The worm turns and holds one swivel of a water cannon. Distances run both ways along its axis from the point nearest the wheel's axis.

- Wheel: bronze, throated, module 2.5, 50 teeth, right hand; centre distance 77.7 mm, for a worm of 30 mm pitch diameter.
- The swivel must stay put with the power off, and there is no brake.
- Swivel torque: 140 N m rated, 200 N m peak.
- Bearings 6203 (17 × 40 × 12): from 65 to 77 on both sides. The worm goes in endwise through a 40 mm bearing bore.
- One end enters a gearmotor's hollow output, bore 12 mm, from 81 to 116, with a keyway for a 4 × 4 × 20 key.
- The other end passes a 12 mm shaft seal at 81 to 86 and carries a hand knob from 92 onward.
- Greased and enclosed. 200 a year.

Holding without a brake decides the thread. A single start on 30 mm has a lead angle of 4.8°; greased steel on bronze, at a friction of 0.1, holds up to 5.7°. Two starts would turn faster but run back.

The thread is 35 mm over its crests, so it passes the 40 mm bore, and 44 mm long. At peak the wheel pushes it endwise with 200 / 0.063 = 3.2 kN. Shoulders of 23 mm pass this to the bearings' inner rings.

I turn it from 42CrMo4. The thread is induction hardened so that the bronze wears first, and the journals are ground to 17.012 mm. Both ends reach 114 mm at 11.97 mm diameter, for gearmotor and knob. The keyseat is cut only at the motor's end. It leaves 9.5 mm of steel, which the 10 N m of peak input stresses to about 60 MPa.

The model, in CadQuery:

```python
"""Worm."""

from math import asin, cos, degrees, pi, radians, tan
import cadquery as cq

B6203 = (17, 40, 12)
MODULE = 2.5
WORM_D = 30
WORM_L = 44
LEAD_ANGLE = degrees(asin(MODULE / WORM_D))
WORM_LEAD = pi * MODULE / cos(radians(LEAD_ANGLE))
WORM_SEAT = 65
WORM_JOURNAL = B6203[0] + 0.012


def half_section(*corners):
    """Half the section of a round piece about Z, through corners (diameter, z) or (diameter, z, chamfer)."""
    spots, points = [cq.Vector(c[0] / 2, c[1]) for c in corners], []
    for k, (corner, here) in enumerate(zip(corners, spots)):
        if len(corner) == 3:
            points += [here + (spots[n % len(spots)] - here).normalized() * corner[2] for n in (k - 1, k + 1)]
        else:
            points.append(here)
    return cq.Workplane("XZ").polyline([(p.x, p.y) for p in points]).close()


def even_section(*corners):
    """A half section that is the same on both sides of z = 0."""
    return half_section(*corners, *[(c[0], -c[1], *c[2:]) for c in corners[::-1]])


def keyseat(width, floor, z0, z1):
    """The cutter for a round-ended seat from z0 to z1 in the +x side of a shaft."""
    return cq.Workplane("YZ", origin=(floor, 0, (z0 + z1) / 2)).slot2D(z1 - z0, width, 90).extrude(width)


WORM_KEY_FROM, WORM_KEY_L, WORM_KEY_FLOOR = 90, 20, 3.5  # DIN 6885, 4 x 4
WORM_ROOT = WORM_D - 2.5 * MODULE
WORM_GAP = WORM_LEAD / 2 - 2.5 * MODULE * tan(radians(20))  # width of the groove at its root


def worm_section():
    return even_section((WORM_D + 2 * MODULE, WORM_L / 2, 2), (23, WORM_L / 2), (23, WORM_SEAT, 0.3), (WORM_JOURNAL, WORM_SEAT),
                        (WORM_JOURNAL, WORM_SEAT + B6203[2], 0.5), (11.97, WORM_SEAT + B6203[2]), (11.97, 114, 0.5), (0, 114))


def make_worm():
    tip, flare, first = WORM_D / 2 + MODULE + 0.5, (2.25 * MODULE + 0.5) * tan(radians(20)), -4 * WORM_LEAD
    helix = cq.Wire.makeHelix(WORM_LEAD, WORM_LEAD, WORM_D / 2).rotate(cq.Vector(0, 0, 0), cq.Vector(0, 0, 1), 180)
    turn = (
        cq.Workplane("XZ")
        .polyline([(-WORM_ROOT / 2, -WORM_GAP / 2), (-WORM_ROOT / 2, WORM_GAP / 2), (-tip, WORM_GAP / 2 + flare),
                   (-tip, -WORM_GAP / 2 - flare)])
        .close()
        .sweep(cq.Workplane(obj=helix), isFrenet=True)
    )
    part = worm_section().revolve(360, (0, 0, 0), (0, 1, 0))
    for k in range(8):
        part = part.cut(turn.translate((0, 0, first + k * WORM_LEAD)))
    return part.cut(keyseat(4, WORM_KEY_FLOOR, WORM_KEY_FROM, WORM_KEY_FROM + WORM_KEY_L))


result = make_worm()
```
